Behind the index plunger of a hand-worked indexer, a cap closes the bore, backs up the return spring and stops the plunger's outward stroke. Measured inward from a 44 mm round seat, sunk about 4.5 mm into the outer face of the housing's boss, where the bore is threaded M36 x 2 for 24 mm, the tail of the 25 mm plunger must stop at 20 mm; the spring, 11.5 mm across, sits 30 mm deep in that tail and at this point needs 46 mm between its seats and pushes with 176 N. The operator can put 80 N on a knob 88 mm from the release shaft, whose pinion of 12.75 mm pitch radius drives the plunger against the cap; coolant floods the outside, and 150 caps are needed a year.

The cap is a plug, a spring seat and a stop in one, so I turn it from C45 bar and blacken it. A hard pull on the lever brings 80 x 88 / 12.75 = 552 N, which is little for an M36 thread; the bore sets that size, not the load.

The head lands on the sunk seat and the shank ends 20 mm below it. That fixes the end of the stroke with no adjustment. The plunger's tail meets the flat ring left around the spring pocket.

The pocket is 16 mm deep, the part of the spring's 46 mm that the plunger doesn't hold. At 12 mm across it guides the spring with 0.25 mm on each side. A 4 mm relief under the head lets the thread run out, so the head can come right down. The head is 42 mm across, with two flats at 36 mm for a spanner, and the cap goes in with jointing compound against the coolant.

The model, in FreeCAD:

```python
"""Spring cap: z = 0 is the underside of its head, on the seat, and z points outward."""

import FreeCAD as App
import Part
from FreeCAD import Vector

PITCH = {6: 1, 8: 1.25, 10: 1.5, 12: 1.75, 16: 2, 20: 2.5, 24: 3, 36: 2}
RELIEF = {8: 6.2, 12: 9.4, 16: 13, 36: 33}
POCKET_D = 12
CAP_POCKET = 16
CAP_M, CAP_L, CAP_D, CAP_H, CAP_FLATS = 36, 20, 42, 16, 36


def turned(*section):
    """A solid of revolution from its half section, (r, z)."""
    # the seam lies on +y, where the flats cut it off the head
    points = [Vector(0, r, z) for r, z in section]
    face = Part.Face(Part.makePolygon(points + points[:1]))
    return face.revolve(Vector(0, 0, 0), Vector(0, 0, 1), 360)


def cap_blank():
    c = 1.5  # chamfer of both ends
    thread_end = -2 * PITCH[CAP_M]
    return turned(
        (0, -CAP_L),
        (CAP_M / 2 - c, -CAP_L),
        (CAP_M / 2, -CAP_L + c),
        (CAP_M / 2, thread_end),
        (RELIEF[CAP_M] / 2, thread_end),
        (RELIEF[CAP_M] / 2, 0),
        (CAP_D / 2, 0),
        (CAP_D / 2, CAP_H - c),
        (CAP_D / 2 - c, CAP_H),
        (0, CAP_H),
    )


flats = [
    Part.makeBox(CAP_D, 10, CAP_H, Vector(-CAP_D / 2, y, 0))
    for y in (-CAP_FLATS / 2 - 10, CAP_FLATS / 2)
]
pocket = Part.makeCylinder(POCKET_D / 2, CAP_POCKET, Vector(0, 0, -CAP_L))

result = cap_blank().cut(flats + [pocket]).removeSplitter()
Part.show(result)
```
